Back and floor of an awning housing on a slide-out room. It carries the roller's end caps and turns the cloth toward the coach.

Datum: top outer edge of the room's flange (90 mm high, 900 mm long). Positions are outward / up.
- Roll: 71.2 mm diameter, axis at 43.5 / -23.1.
- Cloth: 832 mm wide, pull 260 N. With the room out it rises toward the coach at 58 degrees and must leave 5 degrees above level. Its closed edge is at 21.8 / +27.8. A 1 mm plastic strip will cover the rubbed edge.
- End caps: two #8 screws each, at 7.2 / -2.6 and 47.2 / -81.2, reaching 34 mm in.
- Front cover: hangs by a hook of 4.5 mm inside radius, centred at 19.9 / -95.1, and must swing 80 degrees. Its 1.6 mm wall runs down to the hook at 120 mm outside radius about -15.3 / +13.2, with four 8 mm drain holes at 34.9 / -95.8, at 240 mm pitch.
- Rainwater must drain.
- Screws must stop within 11 mm of the flange's face.
- 30,000 a year.

One 6063-T6 extrusion, 888 mm long and 1.8 mm thick, does all these jobs. It is drilled and powder coated.

The flat back lies on the flange, with a lip on the flange's top edge. Six #10 screws, 9.5 mm long, go through it at 160 mm pitch.

Above, a hood passes 2.5 mm clear of the full roll and ends in a curl of 12 mm radius, level with the closed cloth edge. The turn of the cloth presses on the curl with 2 × 260 × sin 26.5° = about 232 N. Over 832 mm, at a lever of 18 mm to the lip's root, that bends the wall at about 9 MPa, far below yield.

Below, the back steps outward to make room for the hinge. The floor ends in a knuckle of 4.1 mm outside radius, 0.4 mm free in the cover's hook.

Open ports take the cap screws without tapping. Four 8 mm holes at the foot of the floor drain it.

The model, in CadQuery:

```python
"""Deflector.

The brief's datum is at y = 0, z = 105.1 here; outward is -y, up is +z, and x = 0 is the middle of the length.
"""

import math
import cadquery as cq


def polar(centre, radius, angle):
    turn = math.radians(angle)
    return centre + cq.Vector(radius * math.cos(turn), radius * math.sin(turn))


ORIGIN = cq.Vector(0, 0)
CASE_L = 888
EDGE_R = 0.3  # corners of the section
NO10_CLEAR = 5.2
NO8_PORT = 3.7
PORT_WALL = 1.5
PORT_SLIT = 2
MOUNTS, MOUNT_PITCH = 6, 160  # fixings to the flange
FRONT = cq.Vector(-28, 82)
FRONT_R = 63.5
BELLY_R = 120
BELLY_START = 220
BELLY = polar(FRONT, FRONT_R - BELLY_R, BELLY_START)
COVER_T = 1.6
HINGE_ANGLE = 252
HINGE_PLAY = 0.4
HOOK_R = 5.3
HINGE = polar(BELLY, BELLY_R - COVER_T / 2 - HOOK_R, HINGE_ANGLE)
AXLE, DEFLECTOR_T = cq.Vector(-43.5, 82), 1.8
HOOD_R, HOOD_START, HOOD_END = 39, 25, 97
NOSE_R, CURL_R, CURL_START, CURL_END = 3.5, 12, 85, 145
NOSE = polar(AXLE, HOOD_R + NOSE_R, HOOD_END)
CURL = polar(NOSE, NOSE_R - CURL_R, CURL_END)
KNUCKLE_R, KNUCKLE_END = HOOK_R - HINGE_PLAY - (COVER_T + DEFLECTOR_T) / 2, 48
FLOOR_R, FLOOR_START, WEB_ANGLE = BELLY_R - COVER_T - HINGE_PLAY - DEFLECTOR_T / 2, 231.5, 248
LEDGE, LIP, LIP_ROOT, MOUNT_Z = cq.Vector(-23.5, 23), cq.Vector(2.5, 106), 34, 36.5
DRAINS, DRAIN_PITCH, DRAIN_D, DRAIN_ANGLE = 4, 240, 8, 245.3  # through the foot of the floor, in line with the cover's own holes
DRAIN, DRAIN_WAY = polar(BELLY, BELLY_R, DRAIN_ANGLE), polar(ORIGIN, -1, DRAIN_ANGLE)
CAP_SCREWS = [cq.Vector(-7.2, 102.5), polar(BELLY, 113.2, 236.5)]


def line(start, end):
    return cq.Edge.makeLine(start, end)


def arc(centre, radius, start, end):
    return cq.Edge.makeCircle(radius, centre, cq.Vector(0, 0, 1), start, end)


def rounded_lines(radius, *points):
    """Lines through the points, with an arc at each inner one."""
    edges, at = [], points[0]
    for before, corner, after in zip(points, points[1:], points[2:]):
        back_way, on_way = (before - corner).normalized(), (after - corner).normalized()
        reach = radius / math.tan(back_way.getAngle(on_way) / 2)
        start, end = corner + back_way * reach, corner + on_way * reach
        edges += [line(at, start), cq.Edge.makeTangentArc(start, back_way * -1, end)]
        at = end
    return [*edges, line(at, points[-1])]


def wall(thickness, *path):
    """Outline of a wall with round tips along joined lines and arcs."""
    return cq.Wire.assembleEdges(path).offset2D(thickness / 2)[0]


def port(sketch, centre, opening):
    """Adds an open port for a #8 screw to the sketch."""
    place = cq.Location(centre, cq.Vector(0, 0, 1), opening)
    sketch.push([place]).circle(NO8_PORT / 2 + PORT_WALL).circle(NO8_PORT / 2, mode="s").reset()
    sketch.push([place * cq.Location(cq.Vector(NO8_PORT / 2, 0, 0))]).rect(NO8_PORT, PORT_SLIT, mode="s").reset()


def round_corners(sketch):
    """Rounds each corner of the sketch that has room for it."""
    edges = sketch.reset().edges().vals()

    def is_corner(vertex):
        point, ways, lengths = vertex.Center(), [], []
        for edge in edges:
            for end, sign in ((0, 1), (1, -1)):
                if (edge.positionAt(end) - point).Length < 1e-3:
                    ways.append(edge.tangentAt(end) * sign)
                    lengths.append(edge.Length())
        return ways[0].getAngle(ways[-1]) < math.radians(180 - 30) and min(lengths) > 3 * EDGE_R

    sketch.reset().vertices().filter(is_corner).fillet(EDGE_R).reset()


back, lip_knee = -DEFLECTOR_T / 2, cq.Vector(CAP_SCREWS[0].x, LIP.y)
spine = rounded_lines(
    2.5,
    polar(AXLE, HOOD_R, HOOD_START),
    cq.Vector(back, AXLE.y),
    cq.Vector(back, LEDGE.y),
    LEDGE,
    polar(BELLY, FLOOR_R, WEB_ANGLE),
)
section = (
    cq.Sketch()
    .face(
        wall(
            DEFLECTOR_T,
            *spine,
            arc(AXLE, HOOD_R, HOOD_START, HOOD_END),
            arc(NOSE, NOSE_R, CURL_END, HOOD_END + 180),
            arc(CURL, CURL_R, CURL_START, CURL_END),
        )
    )
    .face(
        wall(
            DEFLECTOR_T,
            arc(BELLY, FLOOR_R, FLOOR_START, HINGE_ANGLE),
            arc(HINGE, KNUCKLE_R, HINGE_ANGLE - 360, KNUCKLE_END),
        )
    )
    .clean()
    .face(wall(DEFLECTOR_T, line(LIP, lip_knee), line(lip_knee, polar(AXLE, HOOD_R, LIP_ROOT))))  # lies on top of the flange
    .clean()
)
for screw, opening in zip(CAP_SCREWS, (-25, 20)):
    port(section, screw, opening)
section.clean()
round_corners(section)

mount_holes = (
    cq.Workplane("XZ", origin=(0, back, MOUNT_Z))
    .rarray(MOUNT_PITCH, 1, MOUNTS, 1)
    .circle(NO10_CLEAR / 2)
    .extrude(DEFLECTOR_T, both=True)
)
drains = (
    cq.Workplane(cq.Plane((0, DRAIN.x, DRAIN.y), (1, 0, 0), (0, DRAIN_WAY.x, DRAIN_WAY.y)))
    .rarray(DRAIN_PITCH, 1, DRAINS, 1)
    .circle(DRAIN_D / 2)
    .extrude(1.5 * (COVER_T + DEFLECTOR_T), both=True)
)
deflector = (
    cq.Workplane("YZ", origin=(-CASE_L / 2, 0, 0))
    .placeSketch(section)
    .extrude(CASE_L)
    .cut(mount_holes)
    .cut(drains)
)

result = deflector
```
